The tilting body of a small robot wrist joins two reducers at right angles. Its datum is where the bend and turn axes cross. The bend reducer's output face lies 19.5 mm to one side: a 26 mm disc with four M3 threads and a 3 mm dowel hole on a 17 mm circle. Ahead, a wall carries the turn drive. Its motor, 28 mm square and 72 mm long, has its flange 37 mm ahead of the datum and reaches back through the bend axis; it has a 20 mm pilot, two M3 on a 33 mm circle and a 20 mm shaft. The reducer, 50 mm across, takes the last 12 mm of that shaft and four M3 screws on a 44 mm circle; its flexible cup turns in the mounting plane, 35.6 mm across. A support cheek joins the wall 18 mm to the other side, by two M3 screws and a 3 mm dowel. The motor's two leads are tied to this body before they cross the bend axis, by a cable tie with an M3 screw eye. Peaks are 11 N m in bend and 19 N m in turn. Twenty yearly.

The two reducer seats must stay square to each other, so ear and wall are milled from one block of 6061 instead of being screwed together. The far side is left open for the separate cheek. That gives a straight way in to the screws of the bend reducer before the motor goes in.

The ear is 6 mm thick and its inner face passes the motor with 1 mm to spare, so its screws are countersunk. A 1.5 mm recess centres it on the output disc. The wall is 54 mm square, 2 mm wider all round than the turn reducer, and 9 mm thick. Less the reducer's 1.5 mm recess, that leaves 7.5 mm for the shaft to cross, so it fills the hub. The seat's floor is relieved 0.5 mm deep over 37 mm, which lets the flexible cup turn free. A tapped grease hole runs in from the wall's edge.

The model, in FreeCAD:

```python
"""Wrist bracket."""

import math
import FreeCAD as App
import Part
from FreeCAD import Vector

METRIC = {3: dict(pitch=0.5, hole=3.4, sink=6), 4: dict(pitch=0.7)}
COUNTERSINKS = {3: 6.8}
PRESS, SLIP, LEAD_IN = 0.02, 0.02, 0.3  # dowel holes are reamed so much under and over size; chamfer at every seat
SERVO_28 = dict(pilot=20, pcd=33, m=3, bolts=2, flange=6)
FOUR = (30, 150, 210, 330)
REDUCER_14 = dict(pitch_d=35.6, body=50, pcd=44)  # the short cup
REDUCER_11 = dict(length=21.5, out=26, out_pcd=17, out_m=3, out_n=4, pin=3)
RECESS = 1.5
CUP_RELIEF, CUP_ROOM = 0.5, 0.7  # the small sizes have no rear pilot: their seat's floor is relieved so deep, and so far round the flexspline's rim
GREASE_REACH = 30  # depth of the grease hole
NEAR_Y = -45
SIDE_T = 6
J5_RECESS = 2
WRIST_X, WRIST_T, WRIST_W, WRIST_R, WRIST_EAR_T, WRIST_EAR_R = 37, 9, 54, 5, 6, 21
WRIST_MOUNT_ANGLE = 20  # the turn's leads are tied to the ear's rim, so far under the motor's axis
CHEEK_Y = 15
CHEEK_T = 6
CHEEK_SCREW_Z = 10
MOUNT_T = 2
X, Y, Z, SIDES = Vector(1, 0, 0), Vector(0, 1, 0), Vector(0, 0, 1), (-1, 1)


def at(x, y, z, normal=Z, along=None):
    """A place with its z along normal, and its x along the given direction."""
    along = along or (Y if abs(normal.x) > 0.9 else X)
    return App.Placement(Vector(x, y, z), App.Rotation(along, normal.cross(along), normal, "ZXY"))


def turned(axis, angle):
    return App.Placement(Vector(), App.Rotation(axis, angle))


def ring(place, pcd, angles):
    return [place * turned(Z, a) * at(pcd / 2, 0, 0) for a in angles]


FLIP = turned(X, 180)
J5_Y = NEAR_Y + SIDE_T - J5_RECESS
EAR_Y = J5_Y + REDUCER_11["length"] - RECESS
J6_MOTOR_AT = at(WRIST_X, 0, 0, X, Z)
J6_AT = J6_MOTOR_AT * at(0, 0, WRIST_T - RECESS)
J5_OUT = at(0, EAR_Y + RECESS, 0, Y)


def servo_screws(s, place, length):
    spots = [p * FLIP for p in ring(place, s["pcd"], range(45, 360, 360 // s["bolts"]))]
    return dict(m=s["m"], length=length, grip=s["flange"], spots=spots)


def output_screws(r, place, length, grip):
    spots = ring(place, r["out_pcd"], range(0, 360, 360 // r["out_n"]))
    return dict(m=r["out_m"], length=length, grip=grip, spots=spots)


def output_pin(r, place):
    """Pressed into the link on the bench, it slips into the output: no press force crosses the rollers."""
    return dict(d=r["pin"], spots=[p * FLIP for p in ring(place, r["out_pcd"], [180 / r["out_n"]])])


def grease_plug(unit, reach, behind):
    return dict(m=4, length=4, grip=0, spots=[unit * at(reach, 0, -behind, X)])


J6_PLUG = grease_plug(J6_AT, WRIST_W / 2, WRIST_T / 2 - RECESS)
WRIST_MOUNT_SCREW = dict(m=3, length=8, grip=MOUNT_T,
                         spots=[turned(Y, -WRIST_MOUNT_ANGLE) * at(-WRIST_EAR_R, EAR_Y + WRIST_EAR_T / 2, 0, -X, Z)])
J5_OUT_SCREWS = output_screws(REDUCER_11, J5_OUT, 10, WRIST_EAR_T - RECESS)
J5_OUT_PIN = output_pin(REDUCER_11, J5_OUT)
CHEEK_SCREWS = dict(m=3, length=10, grip=4,
                    spots=[at(WRIST_X, CHEEK_Y + CHEEK_T / 2, s * CHEEK_SCREW_Z, X) for s in SIDES])
CHEEK_PIN = dict(d=3, spots=[at(WRIST_X, CHEEK_Y + CHEEK_T / 2, 0, X)])
J6_SCREWS = dict(m=3, length=12, grip=WRIST_T - RECESS,
                 spots=[p * FLIP for p in ring(J6_AT, REDUCER_14["pcd"], FOUR)])
J6_MOTOR_SCREWS = servo_screws(SERVO_28, J6_MOTOR_AT, 12)


def holes(spots, d, depth, start=0):
    """Cutters that go down from start, and stand 1 mm proud of the mouth."""
    cutter = Part.makeCylinder(d / 2, depth + 1, Vector(0, 0, start - depth))
    return [cutter.transformed(s.toMatrix()) for s in spots]


def cones(spots, r1, r2, height, start=0):
    cutter = Part.makeCone(r1, r2, height, Vector(0, 0, start - height))
    return [cutter.transformed(s.toMatrix()) for s in spots]


def seat(spots, d, depth):
    """A bore that centres something, with its lead-in."""
    return holes(spots, d, depth) + cones(spots, d / 2, d / 2 + LEAD_IN, LEAD_IN)


def clearance(screws, sunk=0, countersunk=False):
    m, grip, spots = screws["m"], screws["grip"], screws["spots"]
    cutters = holes(spots, METRIC[m]["hole"], grip, grip)
    if sunk:
        cutters += holes(spots, METRIC[m]["sink"], sunk, grip + sunk)
    if countersunk:
        cutters += cones(spots, 1, COUNTERSINKS[m] / 2, COUNTERSINKS[m] / 2 - 1, grip)
    return cutters


def tapped(screws, through=0, drill=0):
    """Through that thickness, or blind: the thread runs 1.5 pitches past the screw's tip, the drill 2 more."""
    m, spots, pitch = screws["m"], screws["spots"], METRIC[screws["m"]]["pitch"]
    depth = through or math.ceil(2 * (screws["length"] - screws["grip"] + 1.5 * pitch)) / 2
    cutters = holes(spots, m, depth)
    if not through:
        cutters += holes(spots, m - pitch, drill or depth + 2 * pitch)
    return cutters


def pressed(pins, through):
    return holes(pins["spots"], pins["d"] - PRESS, through)


def slipped(pins, through):
    return holes([s * FLIP for s in pins["spots"]], pins["d"] + SLIP, through)


def on_output(r, face, screws, pin, thickness):
    """The recess, screw holes and dowel hole by which a link sits on a reducer's output."""
    return (seat([face * at(0, 0, -RECESS) * FLIP], r["out"] + SLIP, RECESS)
            + clearance(screws, countersunk=True)
            + pressed(pin, thickness - RECESS))


def for_servo(s, face, screws, thickness):
    """The pilot bore and tapped holes of a servo's standard flange."""
    return seat([face * FLIP], s["pilot"] + SLIP, thickness) + tapped(screws, thickness)


def cup_relief(r, face):
    """Only the circular spline bears on the seat; the flexspline's rim turns clear of it."""
    return holes([face], r["pitch_d"] + 2 * CUP_ROOM, CUP_RELIEF)


def grease_hole(plug):
    """Into the room behind a reducer, tapped at its mouth."""
    return tapped(plug, drill=GREASE_REACH)


def ear(radius, width, y_from, thickness):
    """Round about the bend axis, and widening to the wrist's front wall."""
    turn = math.atan2(width / 2, WRIST_X) + math.acos(radius / math.hypot(width / 2, WRIST_X))
    x, z = radius * math.cos(turn), radius * math.sin(turn)
    low, high = Vector(x, y_from, -z), Vector(x, y_from, z)
    corners = [low, Vector(WRIST_X, y_from, -width / 2), Vector(WRIST_X, y_from, width / 2), high]
    edges = [Part.LineSegment(a, b).toShape() for a, b in zip(corners, corners[1:])]
    edges.append(Part.Arc(high, Vector(-radius, y_from, 0), low).toShape())
    return Part.Face(Part.Wire(edges)).extrude(Vector(0, thickness, 0))


wall = Part.makeBox(WRIST_T, WRIST_W, WRIST_W, Vector(WRIST_X, -WRIST_W / 2, -WRIST_W / 2))
wall = wall.makeFillet(WRIST_R, [e for e in wall.Edges if e.BoundBox.XLength > WRIST_T / 2])
bracket = wall.fuse(ear(WRIST_EAR_R, WRIST_W, EAR_Y, WRIST_EAR_T)).removeSplitter()

cutters = on_output(REDUCER_11, J5_OUT, J5_OUT_SCREWS, J5_OUT_PIN, WRIST_EAR_T)
cutters += seat([J6_AT * at(0, 0, RECESS)], REDUCER_14["body"] + SLIP, RECESS)
cutters += cup_relief(REDUCER_14, J6_AT)
cutters += for_servo(SERVO_28, J6_MOTOR_AT, J6_MOTOR_SCREWS, WRIST_T)
cutters += clearance(J6_SCREWS)
cutters += clearance(CHEEK_SCREWS, sunk=WRIST_T)
cutters += slipped(CHEEK_PIN, WRIST_T)
cutters += grease_hole(J6_PLUG)
cutters += tapped(WRIST_MOUNT_SCREW)
for cutter in cutters:
    bracket = bracket.cut(cutter)

result = bracket.removeSplitter()
Part.show(result)
```
